- Bearing between a small hand-moved carriage and its guide rod; two to a rod, one near each end of the carriage.
- Rod: 7 h6, hard chromed, lightly oiled.
- Carriage: aluminium, 34 mm long, with a 9 H7 bore right through and walls as thin as 1 mm beside it. At mid-length a 5 mm cross hole lets a locking screw reach the rod, and must stay open.
- Two rods run side by side, and the pitch of the bores may differ slightly from theirs.
- Load: about 110 N sideways on each at worst, at up to 2 mm/s.
- Play should stay below 0.03 mm, as it shows up magnified at the load.
- 12,000 a year.

Speed and load are low: 110/(7 x 10) = 1.6 MPa on a 10 mm length. Plain phosphor bronze on an oiled chromed rod is ample, and rolling bearings would not fit the 9 mm bore.

The thin aluminium wall rules out a press fit. The outside is therefore 8.95 mm, a slip fit for retaining compound. The 0.05 mm gap lets each bush settle on its rod before the compound cures, which absorbs small pitch errors. The bore also keeps its reamed size.

That bore is 7.01 mm. Reamed to G7 on an h6 rod, the play runs from 0.005 to 0.029 mm.

Two lengths of 10 mm leave 14 mm of the carriage free, enough for the cross hole while the bushes sit far apart. Outside edges have a 0.3 mm chamfer to enter the bore easily. Outside and bore are turned in one chucking so that they run true, then the bush is parted off.

The part in OpenSCAD (millimetres):

```openscad
// Guide bush.

$fn = 96;

rod_d = 7;
bore_d = 9;
bond_gap = 0.05;
sleeve_edge = 0.3;
bush_l = 10;
bush_play = 0.01;
bore = rod_d + bush_play;
length = bush_l;
eps = 0.01;

module bronze() {
    r = (bore_d - bond_gap) / 2;

    difference() {
        rotate_extrude()
            polygon([
                [0, -length / 2],
                [r - sleeve_edge, -length / 2],
                [r, -length / 2 + sleeve_edge],
                [r, length / 2 - sleeve_edge],
                [r - sleeve_edge, length / 2],
                [0, length / 2]
            ]);
        cylinder(h = length + 2 * eps, d = bore, center = true);
    }
}

bronze();
```
